Instruments hang under a drone from two carbon rails. One design of bracket has to fix the rails to the airframe, and also fix a camera's carrier plate to the rails. Datum: the face that meets the plate.

- Rail: 12 mm outside, 1 mm wall, axis parallel to the plate and 12 mm from it.
- Plate: 3 mm laminate, reached from its far side only.
- A second plate lies parallel, 24 mm away, and must not be touched.
- The next bracket on the same rail is 22 mm along, centre to centre.
- Load: up to 80 N away from the plate in a hard landing. The rail must not slide or turn, nor be crushed.
- The camera carrier must come off without taking down the rails.
- Outdoors, with vibration. 900 a year.

Everything must be tightened through the plate, so I let two M3 screws do three jobs. One, 10 mm to one side of the rail, goes into an 8 mm thread and holds the bracket to the plate. The other, 10 mm to the other side, passes freely through the near jaw, crosses a 1.5 mm slit and threads into the far jaw. It holds that side and also closes the bore on the rail. Slackening it frees the rail while the bracket stays up.

The bore is 12.1 mm, so the slit closes only slightly before the tube is held all round. The bracket is 28 mm wide and 21 mm high, 3 mm short of the second plate, with about 3 mm of metal beyond the rail. It is 10 mm long, which leaves 12 mm to its neighbour.

I mill it from 6061 bar and saw the slit last, while the block is still stiff for boring.

The part in CadQuery (millimetres):

```python
"""Rail clamp. One screw holds it to its plate; the other also draws the slit shut."""

import cadquery as cq

CLEAR = {3: 3.4, 4: 4.5, 5: 5.5}  # ISO 273, medium
PITCH = {3: 0.5, 4: 0.7, 5: 0.8}  # ISO 261, coarse
TAP_RUNOUT = 3  # pitches drilled past a blind thread
DRILL_POINT = 0.3  # height of a 118 degree point, in diameters
LEAD_IN = 0.4
CLAMP_PLAY = 0.1
SLIT_W = 1.5
RAIL_D = 12
HANGER_W = 28
HANGER_T = 10
HANGER_DROP = 12
HANGER_H = 21
HANGER_SCREW = 10
HANGER_THREAD = 8


def tapped(d, depth):
    """A blind tapped hole down from z = 0, with its tap drill."""
    core, floor = (d - PITCH[d]) / 2, depth + TAP_RUNOUT * PITCH[d]
    return (
        cq.Workplane("XZ")
        .polyline([(0, 0), (d / 2, 0), (d / 2, -depth), (core, -depth), (core, -floor), (0, -floor - 2 * core * DRILL_POINT)])
        .close()
        .revolve(360, (0, 0), (0, 1))
    )


clamp = (
    cq.Workplane("XY")
    .box(HANGER_W, HANGER_H, HANGER_T, centered=(True, False, True))
    .edges("|Z and <Y").fillet(0.5)
    .edges("|Z and >X and >Y").fillet(1.5)
    .edges("|Z and <X and >Y").fillet(9)
)

bore = RAIL_D + CLAMP_PLAY
clamp = (
    clamp.faces(">Z")
    .workplane(origin=(0, HANGER_DROP, 0))
    .cskHole(bore, bore + 2 * LEAD_IN, 90)
)

slit = (
    cq.Workplane("XY", origin=(0, HANGER_DROP, 0))
    .box(HANGER_W, SLIT_W, 2 * HANGER_T, centered=(False, True, True))
)
clamp = clamp.cut(slit)

clamp = clamp.cut(
    tapped(3, HANGER_THREAD)
    .rotate((0, 0, 0), (1, 0, 0), 90)
    .translate((-HANGER_SCREW, 0, 0))
)

clamp = (
    clamp.copyWorkplane(cq.Workplane("XZ"))
    .pushPoints([(HANGER_SCREW, 0)])
    .cboreHole(3, CLEAR[3], HANGER_DROP)
)

result = clamp
```
